This is the carrier of a hot-swap SSD adapter that slides into a server bay made for drives 33.75 mm wide. The datum is the underside, at the middle of the front edge; y runs rearwards and z up.

- Circuit board: underside at z = 3.4, with parts hanging 2.5 mm below it. It rests on bought press-in standoffs at (±13, 5.3), (±13, 102) and (10, 60.5). Each needs a 2.8 mm hole, centred at least 3.3 mm from any cut edge.
- Front bracket: ears 32.35 mm apart over their outsides, with M2 threads at y = 2.6, z = 4.15. Its feet have M2 threads at (±7.5, 7.5). Screw heads are countersunk, 3 mm across, and must lie flush.
- Nothing may pass y = 106, where the host's connector starts.
- Air must reach the SSD above the floor.
- Unplugging pulls with 40 N.
- Mass at most 25 g; 30,000 a year.

The bracket's ears leave 0.7 mm for each side wall, and the hanging parts leave 0.9 mm for the floor. A U-channel of 0.6 mm galvanised DX51D fits both and weighs about 21 g.

At this volume it comes from a progressive die. The strip runs floor up, so the burr lies inside the channel, away from hands and bay. The inside bend radius is 0.8 mm, more than the sheet's thickness.

The walls are 9.3 mm high and end at y = 104.3. That would leave the rear standoffs only 2.3 mm of floor, so the floor alone runs on to 105.3 and gives them 3.3 mm to the rear. The floor narrows behind the walls, and the corners there come close to the standoffs too. An extension 29.6 mm wide would leave only 2.9 mm, 0.4 mm short of the 3.3 mm asked. It is therefore 30.8 mm wide, which leaves 3.32 mm at the corners and still ends just short of the bends, which begin at x = ±15.475.

A 24 x 30 mm window with 3 mm corners lets air up to the SSD. Its rear edge stops at y = 57, 3.5 mm from the centre of the middle standoff.

The four screw holes are 2.15 mm, countersunk at 90° to 3 mm. The cone is 0.43 mm deep and stays within the sheet.

The part in CadQuery (millimetres):

```python
"""Tray."""

import cadquery as cq

HALF = 33.75 / 2  # E1.S width
TRAY_L, TRAY_H, TRAY_T, TRAY_R = 104.3, 9.3, 0.6, 0.8
WINDOW_X, WINDOW_Y, WINDOW_R = (-12, 12), (27, 57), 3
MOUNT_X, MOUNT_Y = 13, (5.3, 102)
MOUNTS = [(s * MOUNT_X, y) for y in MOUNT_Y for s in (-1, 1)]
STANDOFF_HOLE = 2.8
NECK_REST = (10, 60.5)  # a fifth standoff, without a screw, bears the board's neck
STANDOFFS = [*MOUNTS, NECK_REST]
FLOOR_HALF, FLOOR_END = 15.4, TRAY_L + 1  # the floor runs on under the board, to give the rear standoffs metal to clinch in
SIDE_Y, SIDE_Z, SIDE_HOLE, SIDE_SINK = 2.6, 4.15, 2.15, 3
FOOT_SCREWS = [(s * 7.5, 7.5) for s in (-1, 1)]  # two more of the side screws, up through the floor


def plate(u, v, r):
    """A plate of the floor's thickness between two pairs of limits, with rounded corners."""
    return (
        cq.Workplane("XY")
        .center(sum(u) / 2, sum(v) / 2)
        .rect(u[1] - u[0], v[1] - v[0])
        .extrude(TRAY_T)
        .edges("|Z")
        .fillet(r)
    )


def trough(half, r):
    """A block as long as the tray, with its two lower long edges rounded."""
    return (
        cq.Workplane("XY")
        .box(2 * half, TRAY_L, TRAY_H, centered=(True, False, False))
        .edges("|Y and <Z")
        .fillet(r)
    )


# sheet bent to a U
tray = trough(HALF, TRAY_R + TRAY_T).cut(
    trough(HALF - TRAY_T, TRAY_R).translate((0, 0, TRAY_T))
)
tray = tray.edges("|X and >Z").fillet(0.8)

tray = tray.union(plate((-FLOOR_HALF, FLOOR_HALF), (TRAY_L - 1, FLOOR_END), 0.5))
tray = tray.cut(plate(WINDOW_X, WINDOW_Y, WINDOW_R))
tray = tray.cut(
    cq.Workplane("XY").pushPoints(STANDOFFS).circle(STANDOFF_HOLE / 2).extrude(TRAY_T)
)

# countersunk screw holes, each from the outside of the sheet
tray = (
    tray.copyWorkplane(cq.Workplane("YZ", origin=(HALF, 0, 0)))
    .pushPoints([(SIDE_Y, SIDE_Z)])
    .cskHole(SIDE_HOLE, SIDE_SINK, 90, depth=TRAY_T)
    .copyWorkplane(cq.Workplane("ZY", origin=(-HALF, 0, 0)))
    .pushPoints([(SIDE_Z, SIDE_Y)])
    .cskHole(SIDE_HOLE, SIDE_SINK, 90, depth=TRAY_T)
    .copyWorkplane(cq.Workplane("YX"))
    .pushPoints([(y, x) for x, y in FOOT_SCREWS])
    .cskHole(SIDE_HOLE, SIDE_SINK, 90, depth=TRAY_T)
)

result = tray
```
